Behind the nose of our drone the belly has an opening for the landing legs, and it needs a closure that comes out with them. Measured from the nose (y) and the ground (z), the opening runs from y = 229 to 361 and takes in all of the hull below z = 384, with 11 mm corners. The hull is 2 mm thick, and its outside must run on smoothly; its lowest line is at about z = 363. Two plywood frames, 6 mm thick and centred on y = 229 and 361, stand on the hull's inside, so each covers 3 mm of the opening's end.

Two flat legs, 76 x 10 mm, pass through. Their centrelines start 84 mm from the middle at y = 295, z = 387.5, and go down and outward 35° from vertical. They also rake aft, 38 mm in 484. They flex in a landing. The block that joins them has its underside at z = 434, and the closure can hang from that.

Air loads stay under 30 N. Water inside the hull must be able to leave here. One per aircraft, 60 a year.

The panel has to match a doubly curved hull, let two slanted legs through and hang from a block 70 mm above. At 60 a year I print it in PA12 as one piece. A formed sheet would need its own mould, cut slots and a separate post.

The shell is 2 mm thick, like the hull, and follows its outside. It stops 0.5 mm short of the opening all round. That seam is left open, but it does not drain the hull: the frames cover its low ends to within a few tenths of a millimetre, and its sides lie 20 mm above the lowest line. Water would stand about 9 mm deep before it reached the leg slots, so the panel has four 6 mm drain holes, one at the lowest free point of each field between its ribs. Three lie round the post, 14 mm from its middle, and one at y = 353, 2 mm clear of the rear frame.

The leg slots are 82 x 11.5 mm: about 3 mm free at each edge of a leg and 0.75 mm on each flat side. A 16 mm post in the middle rises to the block's underside and is bonded there. The post carries 30 N of air load, but a plain shell would be too limp round it. Each half would be a cantilever 113 mm long, 131 wide and 2 thick. With E = 1700 MPa, 15 N spread over it and pulling outward would bend its edge by 15 x 113³ / (8 x 1700 x 87) = 18 mm, so the slots would rub on the legs and the edge would stand proud of the hull. So four ribs inside, 3 mm thick, run from the post to x = ±90 at y = 238, where the opening is narrower, and to x = ±105 at y = 355. Their tops are level with the panel's upper edge, which makes them 18 mm high at the post and at least 14 halfway out. There a rib with 20 mm of skin has a second moment of 2000 mm⁴, and its end bends by 7.5 x 121³ / (8 x 1700 x 2000) = 0.5 mm. Beside a slot the skin spans 100 mm between two ribs. Taken as a plate held on three sides, it bows about 0.0071 x 0.001 x 100⁴ / 1250 = 0.6 mm more. That makes 1.1 mm, and a slot can drop 0.75 / sin 35° = 1.3 mm before it touches its leg. The middles of the front and rear edges, 58 mm from the post, bow about 0.001 x 58⁴ / (8 x 1700 x 0.67) = 1.2 mm at the full load. The panel leaves with the legs without screws of its own. It is painted with the hull.

The model, in CadQuery:

```python
"""Belly panel. Closes the belly round the legs and comes out with them"""

import math
import cadquery as cq

BOND = 0.1
PANEL_GAP = 0.5
DRAFT = 1.5  # degrees, where a moulding meets its parting
HULL_WALL = 2
HULL = [(0, 4, 472, 467, 463, 20), (4, 21, 485, 467, 452, 20), (15, 43, 501, 467, 438, 20), (35, 67, 520, 467, 421, 20),
        (60, 90, 538, 467, 405, 20), (100, 116, 561, 467, 388, 19), (150, 139, 584, 467, 376, 18), (220, 161, 610, 467, 367, 15),
        (300, 178, 633, 467, 363, 12), (500, 201, 674, 469, 359, 5), (800, 211, 702, 473, 357, 0), (1100, 206, 702, 477, 354, 0),
        (1400, 190, 682, 480, 351, 0), (1700, 167, 652, 483, 350, 0), (2000, 139, 622, 486, 358, 0), (2300, 111, 597, 488, 377, 0),
        (2590, 88, 578, 490, 402, 0)]
HULL_FULL = (0.58, 0.72)  # fullness of the section above and below the chine; 0.55 is an ellipse
BELLY_CUT, BELLY_CORNER = 384, 11  # opening for the legs, under a panel
FRAMES = {"Nose frame": 229, "Gear frame": 361, "Power frame": 667, "Tank frame": 777, "Hatch arch": 1082, "Joint frame": 1465,
          "Bay frame": 1560, "Beam frame": 2024, "Tail frame": 2190, "Fin frame": 2415, "Firewall": 2504.5}
LEG_AT = (84, 295, 387.5)
LEG_SPLAY = 35
LEG_T = 10
LEG_W = 76
BRIDGE_TOP = 446
BRIDGE_T = 12
PANEL_POST = 16
PANEL_RIBS, PANEL_RIB_W = [(90, 238), (105, 355)], 3.5  # where the ribs from the post end; their width along y, which is 3 square to them
PANEL_DRAINS, PANEL_DRAIN_D = [(0, 281), (-14, 295), (14, 295), (0, 353)], 6  # one in each field between the ribs


def cos(degrees):
    return math.cos(math.radians(degrees))


def tan(degrees):
    return math.tan(math.radians(degrees))


def faired(rows, x):
    """The row at x, on curves that pass through the given rows and never overshoot them."""
    k = min(max(sum(r[0] <= x for r in rows) - 1, 0), len(rows) - 2)
    step = rows[k + 1][0] - rows[k][0]
    t, out = (x - rows[k][0]) / step, []
    for i in range(1, len(rows[0])):
        rates = [(rows[j + 1][i] - rows[j][i]) / (rows[j + 1][0] - rows[j][0]) for j in (max(k - 1, 0), k, min(k + 1, len(rows) - 2))]
        p, q = (2 * a * b / (a + b) * step if a * b > 0 else 0 for a, b in zip(rates, rates[1:]))
        out.append((1 + 2 * t) * (1 - t) ** 2 * rows[k][i] + t * (1 - t) ** 2 * p + t * t * (3 - 2 * t) * rows[k + 1][i] + t * t * (t - 1) * q)
    return out


def steepness(rows, x):
    """For each column, how much thicker a wall is across the section than square to the surface."""
    return [math.hypot(1, b - a) for a, b in zip(faired(rows, x - 0.5), faired(rows, x + 0.5))]


def spread(a, b, count):
    """Stations from a to b, closer together at both ends."""
    return [a + (b - a) * (1 - cos(180 * k / count)) / 2 for k in range(count + 1)]


def hull_poles(y, wall=0):
    """Poles (x, z) of the fuselage's upper and lower quarter at y, from the parting to the chine, a wall's thickness inside the skin."""
    (w, top, chine, belly, lean), slant = faired(HULL, y), steepness(HULL, y)
    w, top, belly = w - wall * slant[0] / cos(lean), top - wall * slant[1], belly + wall * slant[3]
    start = -0.5 * bool(wall)
    return [[(start, z), (full * w, z - math.copysign(full * w * tan(DRAFT), z - chine)),
             (w - min(full * abs(z - chine), 0.5 * w) * tan(lean), chine + full * (z - chine)), (w, chine)] for z, full in zip((top, belly), HULL_FULL)]


def hull_half(y, wall=0):
    upper, lower = ([cq.Vector(x, y, z) for x, z in poles] for poles in hull_poles(y, wall))
    return cq.Wire.assembleEdges([cq.Edge.makeBezier(upper), cq.Edge.makeBezier(lower[::-1]), cq.Edge.makeLine(lower[0], upper[0])])


def hull_body(wall=0):
    """The left half of the fuselage, or of the room inside it."""
    return cq.Workplane(obj=cq.Solid.makeLoft([hull_half(y, wall) for y in spread(1.05 * wall, HULL[-1][0] + wall, 56)]))


def prism(corners, plane="XY", reach=400):
    """A profile, right through along the plane's normal."""
    return cq.Workplane(plane).polyline(corners).close().extrude(reach, both=True)


start, end, top = FRAMES["Nose frame"] + PANEL_GAP, FRAMES["Gear frame"] - PANEL_GAP, BELLY_CUT - PANEL_GAP
foot = faired(HULL, LEG_AT[1])[3] + HULL_WALL / 2
half = PANEL_RIB_W / 2

room = hull_body(HULL_WALL)
for x, y in PANEL_RIBS:
    room = room.cut(prism([(-1, LEG_AT[1] - half), (x, y - half), (x, y + half), (-1, LEG_AT[1] + half)]))

outline = prism([(start, 300), (start, top), (end, top), (end, 300)], "YZ").edges("|X").fillet(BELLY_CORNER)

# x down the leg, z out of its outer face
leg = (
    cq.Workplane()
    .box(80, LEG_W + 6, LEG_T + 1.5)
    .translate((20, 1, 0))
    .rotate((0, 0, 0), (0, 1, 0), 90 - LEG_SPLAY)
    .translate(LEG_AT)
)

post = cq.Workplane(origin=(0, LEG_AT[1], foot)).circle(PANEL_POST / 2).extrude(BRIDGE_TOP - BRIDGE_T - BOND - foot)
drains = cq.Workplane(origin=(0, 0, foot - 9)).pushPoints(PANEL_DRAINS).circle(PANEL_DRAIN_D / 2).extrude(18)

panel = (
    hull_body()
    .cut(room)  # leaves the ribs, which the next line trims level with the panel's edge
    .intersect(outline)
    .cut(leg)
    .mirror("YZ", union=True)
    .union(post)
    .cut(drains)
)

result = panel
```
